On top of a patrol robot's mast is a hollow plastic head full of electronics, and above it stands a pan-tilt camera. This part closes the head and carries the camera. Datum: the mast's axis.

- Below, in the middle: the mast's flat steel cap, with M5 threads at x = ±16, y = ±16 and a 20 mm cable hole.
- Below, round the rim: the head's wall, an octagon 180 mm across with corners cut by 38 mm. It offers four M4 threads on a 106 mm circle, on the x and y axes, level with the cap, and a foam seal.
- Above: the camera's round foot, 148 mm across, with holes for M4 on a 133 mm circle at 45 degrees. Its cable plugs in from below, in the middle.
- Camera: 2 kg, centred about 90 mm up, at 3 g.
- Hosed from all sides; no water may reach the head.
- 100 a year.

Water decides the layout. One O-ring under the camera's foot, in a groove of 122 mm middle diameter, seals the centre. Every hole that goes through lies inside it: the cable hole, four M5 to the mast and four M4 to the head, the screws all countersunk so that the foot sits flat.

The camera's own screws lie outside the ring, so their holes must be blind. The plate is 7 mm thick, too thin for 8.2 mm of thread. Four square pads underneath, 14 mm wide and 4.5 mm high, make it 11.5 mm there, and 1.9 mm stays closed below the core hole.

The camera's 60 N at 90 mm is 5.4 N m, which goes mostly into the mast's cap and hardly loads the plastic head. That takes a stiff, flat plate, so it is milled from 6061 and powder coated. The top edge has a 5 mm chamfer.

The model, in CadQuery:

```python
"""Head lid. Every hole that goes through it lies inside the O-ring."""

import cadquery as cq

LID_RING = (120, 2)
PITCH = {3: 0.5, 4: 0.7, 5: 0.8, 6: 1, 8: 1.25}
CORE = {3: 2.5, 4: 3.3, 5: 4.2, 6: 5, 8: 6.8}
CLEAR = {3: 3.4, 4: 4.5, 5: 5.5, 6: 6.6, 8: 9}
SINK = {3: 6.9, 4: 9.2, 5: 11.4}  # ISO 10642 heads
CAP_SCREW = 16
HEAD_SIZE = 180
HEAD_CORNER = 38
LID_T, LID_CHAMFER, LID_SCREW_D = 7, 5, 106
LID_PAD, LID_THREAD = (14, 4.5), 8.2  # a square pad under each of the camera's screws keeps its hole blind: size, height
CAMERA_BOLTS = 133
CABLE_WAY_D = 20
LID_GROOVE = (sum(LID_RING), 2.8, 1.6)  # for the O-ring under the camera: middle diameter, width, depth

pads = (
    cq.Workplane("XY", origin=(0, 0, -LID_T))
    .polarArray(CAMERA_BOLTS / 2, 45, 360, 4, rotate=False)
    .rect(LID_PAD[0], LID_PAD[0])
    .extrude(-LID_PAD[1])
)

lid = (
    cq.Workplane("XY", origin=(0, 0, -LID_T))
    .box(HEAD_SIZE, HEAD_SIZE, LID_T, centered=(True, True, False))
    .edges("|Z")
    .chamfer(HEAD_CORNER)
    .faces(">Z")
    .chamfer(LID_CHAMFER)
    .union(pads)
)

lid = (
    lid.faces(">Z")
    .workplane(origin=(0, 0, 0))
    .rarray(2 * CAP_SCREW, 2 * CAP_SCREW, 2, 2)
    .cskHole(CLEAR[5], SINK[5], 90)
    .faces(">Z")
    .workplane(origin=(0, 0, 0))
    .polarArray(LID_SCREW_D / 2, 0, 360, 4)
    .cskHole(CLEAR[4], SINK[4], 90)
)

# a blind thread, and its core hole two pitches further
lid = (
    lid.faces(">Z")
    .workplane(origin=(0, 0, 0))
    .polarArray(CAMERA_BOLTS / 2, 45, 360, 4)
    .cboreHole(CORE[4], 4, LID_THREAD, depth=LID_THREAD + 2 * PITCH[4])
)

lid = (
    lid.faces(">Z")
    .workplane(origin=(0, 0, 0))
    .hole(CABLE_WAY_D)
    .faces(">Z")
    .workplane(origin=(0, 0, 0))
    .circle(LID_GROOVE[0] / 2 + LID_GROOVE[1] / 2)
    .circle(LID_GROOVE[0] / 2 - LID_GROOVE[1] / 2)
    .cutBlind(-LID_GROOVE[2])
)

result = lid
```
